A sealed lithium pack that delivers 42 A continuously lies in a sheet-metal tray, and its heat must pass down into that tray through this part, which also takes up small unevenness between the two. The pack is 68 x 240 mm underneath with 6 mm radii along its long edges, the tray's floor is flat for 64 mm between its bends, and the pack may stand no more than 1.5 mm above the floor. It must stay in place while the pack is lowered in and through landing shocks; yearly need 2,000.

Air between two hard faces would block the heat, so the gap gets a soft, heat-conducting filler: adhesive silicone sheet, 1 mm thick. That is thin enough for a short heat path and for the height allowed, yet still gives way to unevenness.

The width is 62 mm. It covers all of the pack's 56 mm flat underside and keeps 1 mm clear of each bend, where the pad would ride up and tilt the pack. The length is the pack's full 240 mm, so it lies under the cells from end to end.

The adhesive holds the pad to the tray before the pack goes in, so it needs no holes or clips. A steel-rule die cuts the outline in one stroke, and 3 mm corners keep the edges from peeling.

The model, in build123d:

```python
"""Battery pad. It leads the pack's heat into the tray, and so to the water-cooled aluminium plate to which the tray is screwed."""

from build123d import *

def oblong(width, length, radius, at=(0, 0)):
    """The corners of a rounded rectangle."""
    return [(at[0] + u * width / 2, at[1] + v * length / 2, radius) for u, v in ((-1, -1), (1, -1), (1, 1), (-1, 1))]


PACK = (68, 48, 240)
PAD_T = 1
PAD_PLAN = oblong(PACK[0] - 6, PACK[2], 3)


def outline(corners, plane=Plane.XY):
    """A face through corners (u, v) or (u, v, radius)."""
    with BuildSketch(mode=Mode.PRIVATE) as sketch:
        Polygon(*[c[:2] for c in corners], align=None)
        for c in corners:
            if len(c) > 2 and c[2] > 0:
                fillet(sketch.vertices().sort_by_distance((c[0], c[1], 0))[0], c[2])
    return plane * sketch.sketch.face()


corners = PAD_PLAN
holes = []
thickness = PAD_T

with BuildPart() as plate:
    with BuildSketch():
        add(outline(corners))
        for at, d in holes:
            with Locations(at):
                Circle(d / 2, mode=Mode.SUBTRACT)
    extrude(amount=thickness)

result = plate.part
```
